- Turns the propeller of a small drone pod. Open to splashes of fresh water, up to 8,000 rpm.
- Datum: top face of the upper ball bearing; z up the rotor axis. Only its inner ring, 4.8 mm across, turns.
- Driven by a nylon pinion: 11 teeth, module 0.4, 20°, profile shift +0.35, at 14.0 mm centres, z 0.8 to 4.2. Reduction 5.36 to 1. The mesh must stay free when warm and wet.
- Shaft: 2.99 mm, with a flat 1.15 mm from its centre above z 0.5. It must stay clocked to this gear, which comes off by hand.
- Propeller: sits down at z 6.5 with a socket 6.15 mm round and 4.95 mm across flats, 3.2 mm deep, and takes its torque there. The socket's flats must lie parallel to the shaft's flat, so that one screw can cross propeller and shaft.
- Chamber: 13.2 mm radius; catches rise to z 0.8 at 12.3 mm radius.
- Torque: 17 mN m at full throttle, 35 peak.
- 200,000 a year.

A ratio of 5.36 on 11 teeth gives 59 teeth. Acetal suits them: it slides well on nylon, takes up little water and moulds accurately. The profile shift is -0.35, to match the pinion at 14.0 mm centres. The teeth also stand back a further 0.05 mm, which brings backlash to about 0.1 mm, so the mesh doesn't bind when the nylon swells.

The rim is 2.6 mm wide, at z 1.3 to 3.9, inside the pinion's face and above the catches. Between rim and hub a 1 mm web with six 4.5 mm holes saves weight and keeps the sections even for moulding.

Below, the hub narrows to a 4.7 mm foot, so that it can touch only the bearing's inner ring. On top, a 6 mm round with flats 4.8 mm apart enters the propeller's socket. At 35 mN m the flats' edges carry about 35 / 3.6 = 10 N. The bore has a matching flat with 0.015 mm of play, so the gear slips on by hand and stays clocked.

The part in build123d (millimetres):

```python
"""Main gear. It slips onto the shaft's flat, and the propeller holds it down.
The top face of the upper bearing, the brief's datum, lies at z = 3 here."""

import math
from build123d import *

DRAFT = 0.7
ROTOR_MODULE = 0.4
GEAR_TEETH = 59
SHIFT = 0.35
MESH_ROOM = 0.05  # the main gear's teeth stand back by this, so that the mesh stays free when warm and damp
GEAR_Z = 4.3
GEAR_W = 2.6
SHAFT_D = 3
SHAFT_FLAT, SHAFT_FLAT_Z, GEAR_PLAY = 1.15, 3.5, 0.03  # the flat that clocks the gear to the shaft's hole for the propeller's screw
BEARING_W = 2.5
BEARING_ZS = (0.5, -16.5)
DOG_D, DOG_FLATS, DOG_Z, DOG_TOP = 6, 4.8, 9.5, 12.5


def cone(d, z0, z1, at=(0, 0), draft=DRAFT, on=Plane.XY):
    """A round solid, d across at z0, that narrows toward z1 by its draft."""
    base = Plane(on.from_local_coords((*at, z0)), on.x_dir, on.z_dir * math.copysign(1, z1 - z0))
    length = abs(z1 - z0)
    if not draft:
        return Solid.make_cylinder(d / 2, length, base)
    return Solid.make_cone(d / 2, d / 2 - length * math.tan(math.radians(draft)), length, base)


def posts(d, z0, z1, places=((0, 0),), draft=DRAFT, on=Plane.XY):
    add([cone(d, z0, z1, at, draft, on) for at in places])


def holes(d, z0, z1, places=((0, 0),), draft=0, on=Plane.XY):
    add([cone(d, z0, z1, at, draft, on) for at in places], mode=Mode.SUBTRACT)


def block(x0, x1, y0, y1, z0, z1):
    return Solid.make_box(abs(x1 - x0), abs(y1 - y0), abs(z1 - z0), Plane((min(x0, x1), min(y0, y1), min(z0, z1))))


def wedge(x0, x1, y0, y1, z0, z1, draft=DRAFT):
    """A block of that plan at z0, which narrows toward z1 by its draft."""
    lean = abs(z1 - z0) * math.tan(math.radians(draft))
    (x0, x1), (y0, y1) = sorted((x0, x1)), sorted((y0, y1))
    return Solid.make_loft([Wire.make_polygon([(x0 + k, y0 + k, z), (x1 - k, y0 + k, z), (x1 - k, y1 - k, z), (x0 + k, y1 - k, z)]) for k, z in ((0, z0), (lean, z1))], ruled=True)


def gear_outline(module, teeth, shift):
    """Involute teeth of 20 degrees with a moulding's backlash, the first centred on +x."""
    pitch, pressure = module * teeth / 2, math.radians(20)
    base, root, tip = pitch * math.cos(pressure), pitch - module * (1.25 - shift), pitch + module * (0.95 + shift)
    involute = lambda r: math.tan(a := math.acos(min(base / r, 1))) - a
    half = lambda r: (math.pi / 2 + 2 * shift * math.tan(pressure) - 0.1) / teeth + involute(pitch) - involute(r)
    at = lambda r, a: Vector(r * math.cos(a), r * math.sin(a))
    start = max(base, root + 0.1 * module)
    radii, flanks = (start, (2 * start + tip) / 3, tip), []
    for k in range(teeth):
        a = k * math.tau / teeth
        flanks.append([at(root, a - half(root)), *(at(r, a - half(r)) for r in radii), *(at(r, a + half(r)) for r in radii[::-1]), at(root, a + half(root))])
    edges = []
    for k, p in enumerate(flanks):
        edges.append(Edge.make_line(flanks[k - 1][7], p[0]))
        if base > root + 0.1 * module:
            edges += [Edge.make_line(p[0], p[1]), Edge.make_three_point_arc(*p[1:4]), Edge.make_line(p[3], p[4]), Edge.make_three_point_arc(*p[4:7]), Edge.make_line(p[6], p[7])]
        else:
            edges += [Edge.make_three_point_arc(p[0], p[2], p[3]), Edge.make_line(p[3], p[4]), Edge.make_three_point_arc(p[4], p[5], p[7])]
    return Face(Wire(edges))


def flatted(d, flats, z0, z1, draft=0):
    """A round section between two flats that face +x and -x."""
    return cone(d, z0, z1, draft=draft) & wedge(-flats / 2, flats / 2, -d, d, z0, z1, draft)


def shaft_section(play, z0, z1):
    """The rotor shaft's section, with its flat toward +x."""
    return cone(SHAFT_D + 2 * play, z0, z1, draft=0) - block(SHAFT_FLAT + play, SHAFT_D, -SHAFT_D, SHAFT_D, SHAFT_FLAT_Z + 10 * play, z1)


foot = BEARING_ZS[0] + BEARING_W + 0.1
top = GEAR_Z + GEAR_W
with BuildPart() as gear:
    extrude(Pos(0, 0, GEAR_Z) * gear_outline(ROTOR_MODULE, GEAR_TEETH, -SHIFT - MESH_ROOM / ROTOR_MODULE), amount=GEAR_W, dir=(0, 0, 1))
    holes(20, top, top - 0.8, draft=3)
    holes(20, GEAR_Z, GEAR_Z + 0.8, draft=3)
    with PolarLocations(6.6, 6):
        holes(4.5, GEAR_Z, top)
    posts(DOG_D + 0.6, GEAR_Z, DOG_Z)
    posts(4.7, foot, GEAR_Z, draft=-35)
    add(flatted(DOG_D, DOG_FLATS, DOG_Z, DOG_TOP))
    add(shaft_section(GEAR_PLAY / 2, 0, DOG_TOP), mode=Mode.SUBTRACT)
    holes(SHAFT_D + 0.5, foot, foot + 0.5, draft=30)

result = gear.part
```
